- Wheel centre for a small robot, 24,000 a year; it carries a stretched-on rubber tyre.
- Datum: wheel centre, z outward along the axis.
- Shaft: 5.4 mm with flats 3.7 mm apart, from the gearbox's face at z = -18 to its end at z = -8. The wheel goes on and comes off by hand, without tools.
- Chassis wall: outer face at z = -15.5, with a 15 mm hole round the shaft. Two screw heads stand on it to z = -13.4, within 14.5 mm of the axis.
- Tyre: 65 mm outside, 26 mm wide and hollow. Its beads are 47.9 mm inside before stretching, and its sides have rebates 53.6 mm across and 1.4 mm deep.
- Loads: 6 N driving, 23 N standing, 0.24 N m of torque, and sideways scrubbing in turns.

The shaft ends 8 mm short of the wheel's middle, so the hub has to reach inward. It runs to z = -17, through the hole in the wall, and stops 1 mm from the gearbox. That gives a socket 9 mm deep.

Holding by hand force alone needs a controlled grip. The socket is 0.05 mm tight on the flats, and four crush ribs 0.03 mm high bring that to 0.11 mm. They yield a little and so even out moulding tolerances.

The tyre sits on a seat 49 mm across, which stretches its beads by about 2 %. Lips 53.4 mm across fill its rebates and keep it from walking off sideways.

Five spokes join hub and barrel near the outer face, each with a 1.4 mm rib behind it. The back stays open, which clears the screw heads. I mould it in ABS. Behind the cap the hub is cored out, to avoid a thick lump, and two slides form the seat.

The model, in build123d:

```python
"""Rim."""

import math
from build123d import *

WHEEL_W = 26
TRACK = 131
CORNERS = {"front left": (1, 1), "front right": (1, -1), "rear right": (-1, -1), "rear left": (-1, 1)}
BODY_W = 100
SHEET = 2.5
WHEEL_PRESS = 0.05  # the hub on the shaft
CRUSH_RIB_H, CRUSH_RIB_R, CRUSH_RIB_X = 0.03, 0.5, 1  # two on each flat of the hub's socket: 0.11 tight in all, and about 55 N to push on
SHAFT_D, SHAFT_FLATS, SHAFT_L = 5.4, 3.7, 10  # the usual two-flat shaft of hobby wheels
DRAFT, CORE_DRAFT = 0.6, 1
LIP_R, LIP_T, MOUTH_R = 26.7, 1.4, 24
SEAT_R = 24.5  # under the tyre's beads
WELL_R, WELL_Z = 22.6, 11.2
LEDGE_R, LEDGE_Z = 20.8, 8.4
BARREL_R = 22.9
WEB_Z, SPOKE_TIP_Z, SPOKE_ROOT_Z = 7.2, 9.4, 10
SPOKES, SPOKE_TIP_W, SPOKE_TAPER, CROTCH_R = 5, 6.2, 12, 3
DISH_R, DISH_FLOOR_R, DISH_Z = 8.8, 6, 7.6
CAP_R, CAP_Z = 4.8, 9.2
CENTRE_WALL = 2
HUB_D, HUB_END_Z, HUB_CORE_D = 8.6, -17, 3.5
RIB_T, RIB_HUB_Z, RIB_BARREL_Z = 1.4, -5, -1
CASE_Y = BODY_W / 2 - SHEET
ON_FLOOR = (Align.CENTER, Align.CENTER, Align.MIN)


def slope(degrees):
    return math.tan(math.radians(degrees))


def quarters(*points):
    """Each point in all four quarters."""
    return [(sx * x, sy * y) for x, y in points for sx, sy in CORNERS.values()]


def spoke_window():
    """The gap between the spoke on +x and the next, out into the barrel."""
    half_gap, half_vee = 180 / SPOKES, math.radians(180 / SPOKES + SPOKE_TAPER)
    apex = (SPOKE_TIP_W / 2 + WELL_R * slope(SPOKE_TAPER)) * math.cos(math.radians(SPOKE_TAPER)) / math.sin(half_vee)
    with BuildSketch() as window:
        Polygon((apex, 0), *[(apex + LIP_R * math.cos(half_vee), side * LIP_R * math.sin(half_vee)) for side in (-1, 1)], align=None)
        fillet(window.vertices().sort_by(Axis.X)[0], CROTCH_R)
    return Rot(0, 0, half_gap) * window.sketch


edge, lean = WHEEL_W / 2, slope(CORE_DRAFT)
hub_top = DISH_Z - CENTRE_WALL
socket_end = CASE_Y + SHAFT_L - TRACK / 2
with BuildPart() as rim:
    with BuildSketch(Plane.XZ) as centre:  # hub, cap, dish and the web of the spokes
        Polygon((0, HUB_END_Z), (HUB_D / 2, HUB_END_Z), (HUB_D / 2 + (hub_top - HUB_END_Z) * lean, hub_top),
                (DISH_FLOOR_R + 1, hub_top), (DISH_R + 0.5, WEB_Z), (BARREL_R + 0.5, WEB_Z), (BARREL_R + 0.5, SPOKE_TIP_Z), (DISH_R, SPOKE_ROOT_Z),
                (DISH_FLOOR_R, DISH_Z), (CAP_R + 0.3, DISH_Z), (CAP_R, CAP_Z), (0, CAP_Z), align=None)
        fillet([v for v in centre.vertices() if v.X > 0 and v.Y in (CAP_Z, SPOKE_ROOT_Z)], 0.8)
    revolve(axis=Axis.Z)
    with BuildSketch():
        with PolarLocations(0, SPOKES):
            add(spoke_window())
    extrude(amount=edge, mode=Mode.SUBTRACT)
    with BuildSketch(Plane.XZ) as barrel:
        flank = edge - LIP_T - (LIP_R - SEAT_R) * lean
        mouth = BARREL_R + (WEB_Z + edge) * lean
        Polygon((LEDGE_R, WEB_Z), (BARREL_R, WEB_Z), (mouth, 0.8 - edge), (MOUTH_R, -edge), (LIP_R, -edge), (LIP_R, LIP_T - edge), (SEAT_R, -flank),
                (SEAT_R, flank), (LIP_R, edge - LIP_T), (LIP_R, edge), (MOUTH_R, edge), (WELL_R + 0.1, WELL_Z), (WELL_R, LEDGE_Z), (LEDGE_R, LEDGE_Z), align=None)
        fillet([v for v in barrel.vertices() if v.X == LIP_R and abs(v.Y) == edge], 0.5)
        fillet([v for v in barrel.vertices() if v.Y == WELL_Z or v.X == MOUTH_R and v.Y > 0], 1.5)
    revolve(axis=Axis.Z)
    with BuildPart(mode=Mode.PRIVATE) as rib:  # behind each spoke
        with BuildSketch(Plane.XZ):
            Polygon((HUB_D / 2 - 1, RIB_HUB_Z), (BARREL_R + 0.8, RIB_BARREL_Z), (BARREL_R + 0.8, WEB_Z + 0.2), (HUB_D / 2 - 1, WEB_Z + 0.2), align=None)
        extrude(amount=RIB_T / 2, both=True)
        draft(rib.faces().filter_by(Axis.Y), Plane.XY.offset(WEB_Z), -DRAFT)
    with PolarLocations(0, SPOKES):
        add(rib.part)
    with BuildPart(mode=Mode.SUBTRACT):  # socket for the 5.4 x 3.7 shaft: its flats grip, its round has draft
        depth = socket_end - HUB_END_Z
        with Locations((0, 0, HUB_END_Z)):
            Cone((SHAFT_D - WHEEL_PRESS) / 2 + depth * slope(DRAFT), (SHAFT_D - WHEEL_PRESS) / 2, depth, align=ON_FLOOR)
        Box(HUB_D, SHAFT_FLATS - WHEEL_PRESS, 2 * WHEEL_W, mode=Mode.INTERSECT)
    chamfer(rim.faces().sort_by(Axis.Z)[0].edges(), 0.5)
    with Locations(*quarters((CRUSH_RIB_X, (SHAFT_FLATS - WHEEL_PRESS) / 2 - CRUSH_RIB_H + CRUSH_RIB_R))), Locations((0, 0, HUB_END_Z + 1)):
        Cone(CRUSH_RIB_R - 2 * CRUSH_RIB_H, CRUSH_RIB_R, 1, align=ON_FLOOR)  # lead-in of the crush ribs
        with Locations((0, 0, 1)):
            Cylinder(CRUSH_RIB_R, depth - 1, align=ON_FLOOR)
    with Locations((0, 0, socket_end)):
        depth = CAP_Z - CENTRE_WALL - socket_end
        Cone(HUB_CORE_D / 2, HUB_CORE_D / 2 - depth * lean, depth, align=ON_FLOOR, mode=Mode.SUBTRACT)

result = rim.part
```
